Cargo on a vehicle's flat deck should not lie on the thin sheet itself, which dents and holds water. Two of these parts run along the deck, 250 mm either side of its centre line, and carry the load.

- Datum: the deck's middle, on top of the 2 mm steel sheet.
- End plates begin at x = ±1,020, and their tops stand 13 mm above the sheet. Cargo should rest higher than that.
- Under the sheet, 40 mm cross members lie at x = -710, -350, -27.5, 295 and 630, and 100 mm end members at x = ±1,060.
- Load: half of 500 kg, spread along the part, times 2.5 on bumps. Standing still, a crate's foot may put 1.23 kN between two members.
- Loads are slid on from the ends; rain and mud.
- 80 pieces a year.

A closed tube is stiff for its height and needs only a saw and a press, so I take 30 x 15 x 1.5 mm rectangular tube in S235, laid flat and stitched to the sheet. At 15 mm high it stands 2 mm above the end plates.

The longest clear span between members is 360 mm, next to the front end member. The spread load is 2.45 kN x 2.5 over about 2 m, or 3 N/mm, which bends that span with 49 N·m. The section modulus is about 575 mm³ all along between the pressed ends, which makes 85 MPa, even without help from the sheet. A crate's foot at midspan gives 111 N·m and about 190 MPa at rest, and bumps take that past yield, so such crates need boards under them.

The length is 2,038 mm, 1 mm short of the plates at each end. Both ends are deburred to 0.3 mm, inside and out, because loads and hands slide over them. That alone doesn't lift a load over the 2 mm step from the end plate: its leading edge would stop against a square end. So the top of each end slopes: it is pressed 3 mm down over the last 30 mm, before deburring, and begins 1 mm below the end plate. The last 5 mm lie level, where a 9 mm bar in the tube's mouth stops the press. The side walls bow outward: 10 mm of wall between the corners must fit into 7 mm, so each bulges by about 3 mm, and the end grows to about 36 mm wide. The model draws the sides straight, and the end 33 mm wide. The slope can't be cut: that would go through the 1.5 mm wall and leave a sharp edge 0.5 mm above the end plate.

The top wall has no holes. Nothing is fastened to it, and holes would let rain and mud into the tube and have sharp rims where loads and hands slide. An 8 mm hole 45 mm from midspan would also lower the section modulus to about 450 mm³, and a crate's foot on it would give about 230 MPa, close to yield at rest.

The model, in FreeCAD:

```python
"""Deck rib. The origin is the middle of the tube, 7.5 mm above the sheet and 250 mm to the side of the deck's middle."""

import math

import FreeCAD as App
import Part
from FreeCAD import Vector

EDGE_BREAK = 0.3  # on the edges of the two sawn ends
DECK_BAY = 1020
RIB_W = 30
RIB_H = 15
RIB_WALL = 1.5
PRESSED_L = 30  # of each end, with its level tip
PRESSED_TIP = 5
PRESSED_DROP = 3  # puts the tip 1 below the end plate's top


def rounded_section(x, w, h, radius, z=0):
    """A rounded rectangle across X, w along Y and h along Z."""
    y1, z1 = w / 2, h / 2
    y0, z0 = y1 - radius, z1 - radius
    mid = radius * math.sqrt(0.5)

    def line(a, b):
        return Part.LineSegment(Vector(x, a[0], z + a[1]), Vector(x, b[0], z + b[1])).toShape()

    def corner(a, sy, sz, b):
        middle = Vector(x, sy * (y0 + mid), z + sz * (z0 + mid))
        return Part.Arc(Vector(x, a[0], z + a[1]), middle, Vector(x, b[0], z + b[1])).toShape()

    return Part.Wire([
        line((-y1, z0), (-y1, -z0)),
        corner((-y1, -z0), -1, -1, (-y0, -z1)),
        line((-y0, -z1), (y0, -z1)),
        corner((y0, -z1), 1, -1, (y1, -z0)),
        line((y1, -z0), (y1, z0)),
        corner((y1, z0), 1, 1, (y0, z1)),
        line((y0, z1), (-y0, z1)),
        corner((-y0, z1), -1, 1, (-y1, z0)),
    ])


def pressed_bar(w, h, radius):
    """A bar along X whose top slopes down at both ends; they gain in width what they lose in height."""
    start, tip = RIB_HALF - PRESSED_L, RIB_HALF - PRESSED_TIP
    bar = Part.Face(rounded_section(-start, w, h, radius)).extrude(Vector(2 * start, 0, 0))
    parts = []
    for side in (1, -1):
        pressed = rounded_section(side * tip, w + PRESSED_DROP, h - PRESSED_DROP, radius, -PRESSED_DROP / 2)
        parts.append(Part.makeLoft([rounded_section(side * start, w, h, radius), pressed], True))
        parts.append(Part.Face(pressed).extrude(Vector(side * PRESSED_TIP, 0, 0)))
    return bar.multiFuse(parts).removeSplitter()


def sawn_ends(tube):
    """The edges at both ends of a tube that lies along X."""
    return [e for e in tube.Edges if all(abs(abs(v.X) - RIB_HALF) < 1e-4 for v in e.Vertexes)]


RIB_HALF = DECK_BAY - 1

rib = pressed_bar(RIB_W, RIB_H, RIB_WALL + 1)
rib = rib.cut(pressed_bar(RIB_W - 2 * RIB_WALL, RIB_H - 2 * RIB_WALL, 1)).removeSplitter()
rib = rib.makeChamfer(EDGE_BREAK, sawn_ends(rib))

result = rib
Part.show(result)
```
